- Closes the rod end of a hydraulic counterbalance cylinder on a robot arm, guides the rod and clamps an oil manifold in place.
- Datum: the manifold's end face, z = 0, outward positive. The face has a bore of 72 mm and is 92 across at the narrowest.
- Barrel: M70 x 1.5 from 1 to 20, then a smooth nose of 67 mm to z = 33, its last 4 mm a cone.
- Rod: 40 mm, hard chromed. Bought parts for it: seal 40 x 50 x 7, bush 40 x 44 x 20, wiper 40 x 50 x 7. An O-ring of 66.5 x 3 seals the nose.
- The rod's eye comes as near as z = 106.
- Pressure: up to 272 bar when hot; a disc bursts at 330. The manifold must stay clamped.
- Dust outside. 1,000 a year.

Oil pushes the gland off over the ring between nose and rod: 2,269 mm² x 27.2 MPa = 62 kN. It is tightened to 80 kN, so the manifold stays clamped, even at the 75 kN of the bursting pressure. Four 7 mm holes in the end take the pin spanner.

It is turned from C45 bar to 84 mm outside, with the thread and all seats on one axis. From inside to outside come thread, nose seal, rod seal, bush and wiper. The bush thus runs behind the seal and the wiper keeps dust from both. In all it is 80 long, 26 short of the eye.

The thinnest wall round the oil is at the nose seal's groove, 6.1 mm at radius 35.9. There 272 bar gives 27.2 x 35.9 / 6.1 = 160 MPa. The spanner's holes leave less, 3 mm to the wiper's seat and 2 mm to the outer chamfer, but no oil presses there. The rod bore has 0.2 mm of play a side, so that the gland's steel never touches the rod.

The model, in CadQuery:

```python
"""Gland. Its z counts from the pivot at the cylinder's far end: the manifold's end face is at z = 410."""

import cadquery as cq

LEAD = 0.5  # lead-in chamfer
BARREL_D = 70
BARREL_X = (84, 443)
ROD_D = 40
MANIFOLD_X = 385
MANIFOLD = (50, 44, 99)
GLAND_D, GLAND_END = 84, 490

MANIFOLD_END = MANIFOLD_X + MANIFOLD[0] / 2
BARREL_NOSE = (67, 430)
ROD_SEAL, ROD_BUSH, ROD_WIPER, GLAND_FLOOR = (ROD_D, 50, 7), (ROD_D, 44, 20), (ROD_D, 50, 7), BARREL_X[1] + 1
WIPER_X = GLAND_END - ROD_WIPER[2]
BUSH_X = WIPER_X - ROD_BUSH[2]
SEAL_GROOVE, NOSE_GROOVE = (BUSH_X - 12, BUSH_X - 4), (BARREL_NOSE[1] + 4, 4)  # from, to; from, width
GLAND_THREAD, NOSE_SEAT = (MANIFOLD_END + 2, BARREL_NOSE[1]), BARREL_NOSE[0] / 2 + 0.03
MOUTH_R, ROD_R, NOSE_GROOVE_R = BARREL_D / 2 + 0.3, ROD_D / 2 + 0.2, BARREL_NOSE[0] / 2 + 2.4

# (r, z) corners
GLAND_PROFILE = [
    (BARREL_D / 2, GLAND_THREAD[0]),
    (MOUTH_R, GLAND_THREAD[0]),
    (MOUTH_R, MANIFOLD_END + LEAD),
    (MOUTH_R + LEAD, MANIFOLD_END),
    (GLAND_D / 2 - 1, MANIFOLD_END),
    (GLAND_D / 2, MANIFOLD_END + 1),
    (GLAND_D / 2, GLAND_END - 5),
    (GLAND_D / 2 - 5, GLAND_END),
    (ROD_WIPER[1] / 2 + LEAD, GLAND_END),
    (ROD_WIPER[1] / 2, GLAND_END - LEAD),
    (ROD_WIPER[1] / 2, WIPER_X),
    (ROD_BUSH[1] / 2 + LEAD, WIPER_X),
    (ROD_BUSH[1] / 2, WIPER_X - LEAD),
    (ROD_BUSH[1] / 2, BUSH_X),
    (ROD_R, BUSH_X),
    (ROD_R, SEAL_GROOVE[1]),
    (ROD_SEAL[1] / 2, SEAL_GROOVE[1]),
    (ROD_SEAL[1] / 2, SEAL_GROOVE[0]),
    (ROD_R, SEAL_GROOVE[0]),
    (ROD_R, GLAND_FLOOR + LEAD),
    (ROD_R + LEAD, GLAND_FLOOR),
    (NOSE_SEAT, GLAND_FLOOR),
    (NOSE_SEAT, sum(NOSE_GROOVE)),
    (NOSE_GROOVE_R, sum(NOSE_GROOVE)),
    (NOSE_GROOVE_R, NOSE_GROOVE[0]),
    (NOSE_SEAT, NOSE_GROOVE[0]),
    (NOSE_SEAT, GLAND_THREAD[1] + 2),
    (BARREL_D / 2, GLAND_THREAD[1] + 2),
]
HOLE_D, HOLE_DEPTH = 7, 8

gland = cq.Workplane("XZ").polyline(GLAND_PROFILE).close().revolve(360, (0, 0), (0, 1))

# for the pin spanner that tightens it to 80 kN; the oil pushes with 62 at 272 bar, and with 75 when the disc bursts
hole = (
    cq.Workplane("XZ")
    .polyline([(0, 0.5), (HOLE_D / 2, 0.5), (HOLE_D / 2, -HOLE_DEPTH), (0, -HOLE_DEPTH - 0.3 * HOLE_D)])
    .close()
    .revolve(360, (0, 0), (0, 1))
    .val()
)
holes = (
    cq.Workplane("XY", origin=(0, 0, GLAND_END))
    .polarArray(31.5, 45, 360, 4)
    .eachpoint(lambda loc: hole.moved(loc), True)
)

result = gland.cut(holes)
```
